We need the plate that closes each end of a portal's crossbar and joins it to the column. The bar is a steel tube 140 high and 120 deep with a 4 mm wall, welded on centrally. Take the tube's axis as datum. The column offers a flat pad, 260 high and 180 wide, with six M12 threads: at heights -102, 0 and +102, each 74 to either side. Four triangular ribs, 10 thick, stand on the top and bottom of the tube, 30 to either side of the axis, and reach 115 up and down the plate. The bar keeps the portal square. A braking carriage pushes each portal sideways with about 0.2 kN at 3.9 m height, so stiffness matters more than strength. Indoors, dusty. 160 a year.

The load is small, so the joint is shaped by stiffness and by access for the screws. I laser-cut the plate from 12 mm S235, three times the tube's wall, so it bends little between the tube and the screws. It has the pad's outline, 260 x 180, which backs the ribs with 15 mm to spare above and below.

Six 13.5 mm holes match the M12 threads and leave play for a welded bar between two columns. The middle pair is the tight one: an 18 mm screw head at 74 mm ends 5 mm from the tube's side, so the weld there must stay small.

A 40 mm hole in the centre lets hot air out of the tube while the last seam is closed. The plate is painted together with the bar.

The part in build123d (millimetres):

```python
"""End plate, lying flat: its height runs along x, its width along y, and the tube's axis is z."""

from functools import cache
from build123d import *

CLEARANCE = {5: 5.5, 6: 6.6, 8: 9, 10: 11, 12: 13.5, 16: 17.5, 20: 22}  # ISO 273, medium


def grid(xs, ys):
    return [(x, y) for x in xs for y in ys]


VENT, CORNER_R = 40, 5
END_PLATE = (260, 180)
END_PLATE_T = 12
END_BOLT = 12
END_HOLES = grid((-102, 0, 102), (-74, 74))


def drill(points, d, plane=Plane.XY, depth=None):
    """Holes of diameter d at points of a plane, through all or to a depth."""
    with Locations(*[plane * Pos(*p) for p in points]):
        Hole(d / 2, depth)


def plate(w, h, thick, *holes, radius=CORNER_R):
    """A plate on z = 0 with round corners; holes are (points, diameter)."""
    with BuildPart() as piece:
        with BuildSketch():
            RectangleRounded(w, h, radius)
        extrude(amount=thick)
        for points, d in holes:
            drill(points, d)
    return piece.part


@cache
def make_end_plate():
    return plate(*END_PLATE, END_PLATE_T, (END_HOLES, CLEARANCE[END_BOLT]), ([(0, 0)], VENT))


result = make_end_plate()
```
